- Takes the push on a cart's handle to two corner posts, so that the thin side panel carries none of it.
- Datum: midway between the posts, at the handle's height.
- Posts: steel, 40 mm square, centred 283 mm either side. The rail lies on their outer faces.
- The panel's inside face is 20.5 mm outside those faces. Spacers fill what the rail leaves.
- Handle: two M8 screws, 172 mm either side, put in from inside the cabinet with 16 mm washers.
- Frame and panel may be 1.5 mm out of line.
- Load: 300 N, at worst all at one end of the handle.
- Needed: 30 a year.

This is a beam on two posts, loaded 111 mm inside one of them. With 300 N at one screw the moment is 300 × 111 × 455 / 566 = 26,800 N mm.

A flat of 30 × 8 mm, less an 11 mm hole, has a section modulus of 19 × 8² / 6 = 203 mm³. That gives 132 MPa, against a yield of 235 MPa in S235. At 6 mm thick it would be 235 MPa, with nothing in hand.

The holes are 11 mm for M8 screws, which gives the 1.5 mm of adjustment, and the 16 mm washers still cover them. At 590 mm long, the rail overlaps each post by 32 mm, enough for a weld along both edges. It is laser-cut from plate in one pass, holes included, and painted with the frame.

The part in CadQuery (millimetres):

```python
"""Handle rail."""

import cadquery as cq

CLEAR = {2: 2.4, 2.5: 2.9, 3: 3.4, 4: 4.5, 5: 5.5, 6: 6.6, 8: 9, 10: 11}
HANDLE_L = 344
HANDLE_RAIL = (590, 30, 8)

rail = (
    cq.Workplane("XY")
    .box(*HANDLE_RAIL, centered=(True, True, False))
    .edges("|Z")
    .fillet(3)
    .faces(">Z")
    .workplane(origin=(0, 0, HANDLE_RAIL[2]))
    .rarray(HANDLE_L, 1, 2, 1)
    .hole(CLEAR[10])
)

result = rail
```
